Please design the fixed pin on which an idler gear runs inside an oil-filled steel leg; 600 a year.

From the leg's centre plane, the two walls have inner faces at 18 mm and outer seats at 31.5 mm, sunk 1.5 mm into the walls, with 25 mm holes bored in line. The holes have 0.8 mm chamfers at both seats and at the right wall's inner face. Between them the gear's roller bearing, 23 mm wide, sits on two sleeves that slide on at 25 mm bore, with 1 mm chamfers at both ends of each bore. The pin goes in from the left, after the gear is in place.

A jammed cutter puts 22 kN on the bearing. The pin must not turn or wander, and no oil may leak along it into the soil outside. Soil and stones rub past the walls. It has to come out again for repair.

At 25 mm the pin spans 49.5 mm between wall centres. With the 22 kN spread over the bearing's 23 mm, bending is about 11 kN × 19 mm / 1,534 mm³ = 136 MPa. 42CrMo4 bar as sold, at 30 HRC, carries that without heat treatment after turning.

Most of its 73 mm length is 24.97 mm, so it slides through the left wall, the sleeves and the right wall by hand. Only the stretch inside the left wall is 25.06 mm. This presses in, seals the oil there and stops the pin turning.

In the right wall an O-ring seals instead, since a second press fit would have to be driven through the bearing. Its groove is 1.6 mm deep for a 2 mm cord, and lies where bending is small.

Circlip grooves just outside both wall seats hold the pin endways with 0.5 mm of play, and let it be driven out for repair.

The part in build123d (millimetres):

```python
"""Idler pin. Pressed into the left leg plate, which seals it and keeps it from turning; an O-ring seals it in the right one."""

from math import acos, atan2, cos, degrees, dist, radians, sin, tan
from build123d import *

LEAD_IN = 0.8
PRESS = 0.06
CORD_GROOVE = (1.6, 2.8)
CLIP_25 = (23.9, 31, 1.2)
LEG_GAP = 18
LEG_T = 15
LEG_FACE = LEG_GAP + LEG_T
LEG_SEAT = LEG_FACE - 1.5  # the seats of the circlips, faced on the welded leg
PIN_D = 25
PIN_SHANK, PIN_CORD_Z = PIN_D - 0.03, 4 - LEG_SEAT


def polar(radius, angle, centre=(0, 0)):
    return (centre[0] + radius * cos(radians(angle)), centre[1] + radius * sin(radians(angle)))


def heading(a, b):
    return degrees(atan2(b[1] - a[1], b[0] - a[0]))


def closed(edges):
    face = Face(Wire(edges))
    return face if face.normal_at().Z > 0 else -face


def chained(stations):
    """Edges round a loop of stations, each a sharp point or the three points of an arc."""
    edges = []
    for here, following in zip(stations, stations[1:] + stations[:1]):
        if len(here) == 3:
            edges.append(Edge.make_three_point_arc(*here))
        if (Vector(here[-1]) - Vector(following[0])).length > 1e-6:
            edges.append(Edge.make_line(here[-1], following[0]))
    return edges


def outline(*corners):
    """A polygon of corners (u, v) or (u, v, radius)."""
    stations = []
    for k, corner in enumerate(corners):
        here = Vector(*corner[:2])
        if len(corner) == 2 or not corner[2]:
            stations.append([here])
            continue
        back, ahead = ((Vector(*corners[n % len(corners)][:2]) - here).normalized() for n in (k - 1, k + 1))
        half, radius = acos(back.dot(ahead)) / 2, corner[2]
        crown = (back + ahead).normalized() * (radius / sin(half) - radius)
        stations.append([here + back * radius / tan(half), here + crown, here + ahead * radius / tan(half)])
    return closed(chained(stations))


def turned(start, outside, inside=(), edge=LEAD_IN):
    """Half the section of a turned piece from z = start: steps (diameter, up to z), with proud corners chamfered, save those beside a short edge, as at grooves and the press step."""
    def side(steps):
        starts = [start, *(z for _, z in steps)]
        return [(d / 2, z) for (d, end), begin in zip(steps, starts) for z in (begin, end)]

    points, corners = side(outside) + side(inside or [(0, outside[-1][1])])[::-1], []
    for before, here, after in zip(points[-1:] + points, points, points[1:] + points[:1]):
        proud = (heading(here, after) - heading(before, here)) % 360 < 180
        if edge and proud and here[0] and min(dist(before, here), dist(here, after)) > 2.2 * edge:
            corners += [polar(edge, heading(here, before), here), polar(edge, heading(here, after), here)]
        else:
            corners.append(here)
    return Plane.XZ * outline(*corners)


def grooved(diameter, clip, z):
    """The two steps that lead up to and through the groove of a circlip that starts at z."""
    return [(diameter, z - 0.05), (clip[0], z + clip[2] + 0.05)]


def sealed(diameter, bore, z):
    """The two steps that lead up to and through the groove of an O-ring at z, which seals in that bore."""
    depth, width = CORD_GROOVE
    return [(diameter, z - width / 2), (bore - 2 * depth, z + width / 2)]


def pin(*middle):
    """Goes through two plates, with a circlip outside each."""
    with BuildPart() as piece:
        revolve(turned(-LEG_SEAT - 5, [*grooved(PIN_SHANK, CLIP_25, -LEG_SEAT - 0.2 - CLIP_25[2]), *middle, (PIN_SHANK, LEG_SEAT + 5)]), Axis.Z)
    return piece.part


result = pin(*sealed(PIN_SHANK, PIN_D, PIN_CORD_Z), (PIN_SHANK, LEG_GAP), *grooved(PIN_D + PRESS, CLIP_25, LEG_SEAT + 0.2))
```
